The pot drawer of a cooking machine needs a lower frame. It hangs between two ball slides and carries hob, motor, pot and food, 4.4 kg together, out by 250.

Datum: machine centre on the bench, x right, y rear, mm.
- Slides: inner faces at x ±96.3, M4 at z 59, y −129, −39 and 51.
- It passes over a sill at z 43. Belt pulleys above it begin at z 48.5.
- Drive plate: 178 wide, underside z 63, M4 at (±74, −122), (±74, 26), (64, 88) and (−62, 56).
- A 50 mm fan under that plate at (0, −101) reaches down to z 48 and draws air from below.
- Boil-over runs off the plate's side edges and must reach a catch pan below, 192 × 266 about (0, −16).
- Harness clips for 4.8 holes at (±54, 30), with barbs that stand 1.8 out below the sheet; an M4 earth terminal at (64, −20).
- Length: between y −164.5 and 121.

2,000 a year.

Between sill and pulleys there is 5.5 of height, so the floor has to be thin sheet: 1.5 aluminium from z 45 to 46.5, with 2 free over the sill and under the pulleys, and 1.5 under the fan. Two bends turn its edges up into sides 27 high, which stiffen it along its 281 length and take the slides' screws in clinched M4 nuts.

The drive plate stands on six clinched standoffs. They reach from the floor to z 63, so its load goes into the floor near the sides.

The floor also has to let air up and liquid down. Seven slots, 48 × 4, lie under the fan. Six drains, 30 × 5, lie at x ±86 near the drive plate's edges, and all of them open over the catch pan. The upper corners of the sides are rounded to 5 for the hands that lift the drawer out.

The harness clips sit on two pads, embossed 2 up from the floor. In a flat floor their barbs would reach down to z 43.2, only 0.2 above the sill, and play in the slides could make them catch as the drawer moves. On the pads they end at z 45.2, above the floor's underside, so the sill keeps its 2 free. Each pad is 11 across on top, for the clip's foot of 9, and 23 at its root, so that the sheet stretches by only 5% along the slope. The clips, 13.5 high, then end at z 62, 1 under the drive plate, and stand beside the belt and its pulleys.

CAD program (FreeCAD, mm):

```python
"""Pan."""

import math
import FreeCAD as App
import Part
from FreeCAD import Vector

CHAMBER_X = 109
CLIP_HOLE = 4.8
SLIDE_Z = 59
SLIDE_FRONT = -164
SLIDE_T = 12.7
DRAWER_HOLES = (35, 125, 215)
PAN_T, PAN_Z, PAN_X, PAN_REAR, PAN_SIDE_Z = 1.5, 45, CHAMBER_X - SLIDE_T, 117, 72
PAN_CLIPS, PAN_EARTH_AT = [(-54, 30), (54, 30)], (64, -20)
CLIP_PAD_ROOT, CLIP_PAD_TOP, CLIP_PAD_H = 23, 11, 2  # diameters and height of the embossed pads under the clips
PAN_DRAINS_Y, PAN_DRAIN_PITCH, PAN_DRAIN = -15, (172, 70), (30, 5)
POT_Y = -48
HOB_EARS = [(x, y) for x in (-74, 74) for y in (-74, 74)]
COIL_FAN_R = 53
COIL_INLET = 44
PAN_GRILLE = (7, 6.5, 4)
BELT_SPAN = 139.42
MOTOR_X = 30
MOTOR_Y = POT_Y + math.sqrt(BELT_SPAN**2 - MOTOR_X**2)
MOTOR_COVER_EARS = [(34, 0), (-92, -32)]
CLINCH_HOLE, STANDOFF_HOLE = {3: 4.2, 4: 5.4}, {3: 4.2, 4: 7.1}


def bore(places, z0, z1, d):
    return [Part.makeCylinder(d / 2, abs(z1 - z0), Vector(x, y, min(z0, z1))) for x, y in places]


def block(x, z, r):
    """A block as long as the pan, from z up to the top of its sides, with its long bottom edges rounded."""
    box = Part.makeBox(2 * x, PAN_REAR - SLIDE_FRONT, PAN_SIDE_Z - z, Vector(-x, SLIDE_FRONT, z))
    edges = [e for e in box.Edges
             if abs(e.CenterOfMass.z - z) < 1e-3 and abs(abs(e.CenterOfMass.x) - x) < 1e-3]
    return box.makeFillet(r, edges)


def slot(x, y, length, width):
    """A slot along y through the floor, centred on x, y."""
    r = width / 2
    h = length / 2 - r
    a, b = Vector(x + r, y - h, PAN_Z), Vector(x + r, y + h, PAN_Z)
    c, d = Vector(x - r, y + h, PAN_Z), Vector(x - r, y - h, PAN_Z)
    outline = Part.Wire([
        Part.LineSegment(a, b).toShape(),
        Part.Arc(b, Vector(x, y + h + r, PAN_Z), c).toShape(),
        Part.LineSegment(c, d).toShape(),
        Part.Arc(d, Vector(x, y - h - r, PAN_Z), a).toShape(),
    ])
    return Part.Face(outline).extrude(Vector(0, 0, PAN_T))


def side_holes(x, places, d):
    return [Part.makeCylinder(d / 2, 3, Vector(x - 1.5, y, z), Vector(1, 0, 0)) for y, z in places]


HOB_SCREWS = [(x, POT_Y + y) for x, y in HOB_EARS]
MOTOR_COVER_SCREWS = [(MOTOR_X + x, MOTOR_Y + y) for x, y in MOTOR_COVER_EARS]
COIL_FAN_AT = (0, POT_Y - COIL_FAN_R)

x = PAN_X - PAN_T / 2
pan = block(PAN_X, PAN_Z, 2 * PAN_T).cut(block(PAN_X - PAN_T, PAN_Z + PAN_T, PAN_T))
corners = [e for e in pan.Edges
           if abs(e.CenterOfMass.z - PAN_SIDE_Z) < 1e-3
           and min(abs(e.CenterOfMass.y - SLIDE_FRONT), abs(e.CenterOfMass.y - PAN_REAR)) < 1e-3]
pan = pan.makeFillet(5, corners)
pan = pan.cut(bore(HOB_SCREWS + MOTOR_COVER_SCREWS, PAN_Z, PAN_Z + PAN_T, STANDOFF_HOLE[4]))

# the pads keep the clips' barbs above the floor's underside, clear of the sill
pads, hollows = [
    [Part.makeCone(CLIP_PAD_ROOT / 2, CLIP_PAD_TOP / 2, CLIP_PAD_H, Vector(*at, z)) for at in PAN_CLIPS]
    for z in (PAN_Z + PAN_T, PAN_Z)
]
pan = pan.fuse(pads).removeSplitter().cut(hollows)
pan = pan.cut(bore(PAN_CLIPS, PAN_Z + CLIP_PAD_H, PAN_Z + CLIP_PAD_H + PAN_T, CLIP_HOLE))
pan = pan.cut(bore([PAN_EARTH_AT], PAN_Z, PAN_Z + PAN_T, 4))

count, pitch, width = PAN_GRILLE
pan = pan.cut([slot(COIL_FAN_AT[0] + (i - (count - 1) / 2) * pitch, COIL_FAN_AT[1], COIL_INLET + 4, width)
               for i in range(count)])  # air for the coil's fan
pan = pan.cut([slot(i * PAN_DRAIN_PITCH[0], PAN_DRAINS_Y + j * PAN_DRAIN_PITCH[1], *PAN_DRAIN)
               for i in (-0.5, 0.5) for j in (-1, 0, 1)])  # what boils over runs off the drive plate's edges, and through these into the spill pan
for side in (-1, 1):
    pan = pan.cut(side_holes(side * x, [(SLIDE_FRONT + y, SLIDE_Z) for y in DRAWER_HOLES], CLINCH_HOLE[4]))

result = pan.removeSplitter()
Part.show(result)
```
